- Coloured front face for the aluminium beam of a moving gantry; it must wipe clean and show no screws.
- Datum: the middle of the beam's flat front. The beam is 940 mm long, between two uprights.
- Steel angles cover its upper and lower edges. Their lips are 2 mm thick on the front face and end 57 mm above and below the middle.
- The face should be level with those lips, within 1 mm.
- The bridge accelerates at about 2 m/s²; room temperature may change by 20 °C.
- 60 a year.

With no screws allowed, the cover is held by acrylic foam tape and needs no holes or folds. It is a plain strip, laser cut from 2 mm DC01 to match the angles' lips, and powder coated. It stands proud of them only by the tape's thickness, about half a millimetre.

It is 111 mm high, which leaves an even 1.5 mm seam to each lip. The seam takes up the coating and small errors in placing it. The length is 939 mm, so each end has 0.5 mm to the upright.

Aluminium grows more than steel: over 940 mm and 20 °C the difference is about 0.2 mm, which the soft tape absorbs. The strip weighs 1.6 kg, so its weight loads the tape with about 16 N and acceleration with 3 N.

The part in CadQuery (millimetres):

```python
"""Beam cover. The origin is the middle of its outer face, not of the beam's front; y points toward the beam, z up."""

import cadquery as cq

SHEET = 2
BEAM_L = 940
BEAM_H = 150
BEAM_TOP = BEAM_H / 2 + SHEET
COVER_SEAM, COVER_GAP = 20, 1.5

cover = cq.Workplane("XY").box(
    BEAM_L - 1,
    SHEET,
    2 * (BEAM_TOP - COVER_SEAM - COVER_GAP),
    centered=(True, False, True),
)

result = cover
```
